On the left side of a four-wheel-steered robot, one upright servo drive turns a crank that moves two tie rods, one to the front wheel and one to the rear. Design the crank.

- Datum: the drive's axis, x outward, y rearward.
- Drive output: flat face 64 mm across, a 12 mm spigot 4 mm high, four M4 threads 10 mm deep on a 28 mm circle at 45°.
- Rod pivots: front at (44, 12), rear at (−42, 0). Each is an M6 × 20 screw from above, through a 9 mm wide ball and a 1.6 mm washer.
- The washers sit 8 mm above the output face, so that the rods run level.
- Drive torque peaks at 60 Nm. If one wheel jams, one rod takes it all, up to 2.4 kN.
- Indoor use. Two a year.

The pivots and the output face lie in two parallel planes 8 mm apart, so a flat 8 mm plate does the job. I cut it by laser from 6061-T6, then drill and tap it and powder-coat it black. The threads, the centre hole, the countersinks and the faces that lie on the drive and under the washers are masked: a coat there would clog the threads, and creep until the screws work loose.

The centre hole is drilled to 12.2 mm for the spigot. Four countersunk M4 screws hold the plate. At 60 Nm each carries 60 / 0.014 / 4 = 1.07 kN sideways. If one rod takes it all, its 2.4 kN adds 2.4 / 4 = 0.6 kN, as the spigot sits loose and bears none of it. The worst screw then carries 1.67 kN, or 190 MPa over its thread's 8.78 mm²; even an 8.8 screw shears only at over twice that. The conical heads seat without play and lie flush.

The pivot holes are tapped M6 through the full 8 mm, with at least 7 mm of metal round each thread. The outline is widest at the drive, about 46 mm, and narrows to 22 mm at the ends. With 2.4 kN on the front pivot, bending in the plate's plane stays under 45 MPa at the nearer pair of M4 holes. The rods pull 10 mm above the plate's middle, which adds about as much again; the sum is still well below the alloy's yield.

The part in CadQuery (millimetres):

```python
"""Steering crank."""

import cadquery as cq

CLEAR = {2: 2.4, 2.5: 2.9, 3: 3.4, 4: 4.5, 5: 5.5, 6: 6.6, 8: 9, 10: 11}  # clearance holes
SUNK_HEAD = 2.24  # ISO 10642, times the thread
CRANK_T = 8
CRANK_PCD = 28
CRANK_PINS = {-1: (44, 12), 1: (-42, 0)}  # front and rear, on the left crank: both wheels of a side steer alike within 0.5 degrees

(fx, fy), (rx, ry) = pins = list(CRANK_PINS.values())

crank = (
    cq.Workplane("XY", origin=(0, 0, -CRANK_T))
    .polyline([
        (rx - 10, ry - 11),
        (0, -24),
        (fx + 10, fy - 11),
        (fx + 10, fy + 11),
        (0, 24),
        (rx - 10, ry + 11),
    ])
    .close()
    .extrude(CRANK_T)
)
crank = crank.edges("|Z").edges(">>X[1]").fillet(30)
crank = crank.edges("|Z and (<X or >X)").fillet(9)

crank = (
    crank.faces(">Z").workplane(origin=(0, 0, 0))
    .pushPoints(pins)
    .hole(6)
    .faces(">Z").workplane(origin=(0, 0, 0))
    .hole(12.2)
    .faces(">Z").workplane(origin=(0, 0, 0))
    .polarArray(CRANK_PCD / 2, 45, 360, 4)
    .cskHole(CLEAR[4], SUNK_HEAD * 4, 90)
)

result = crank
```
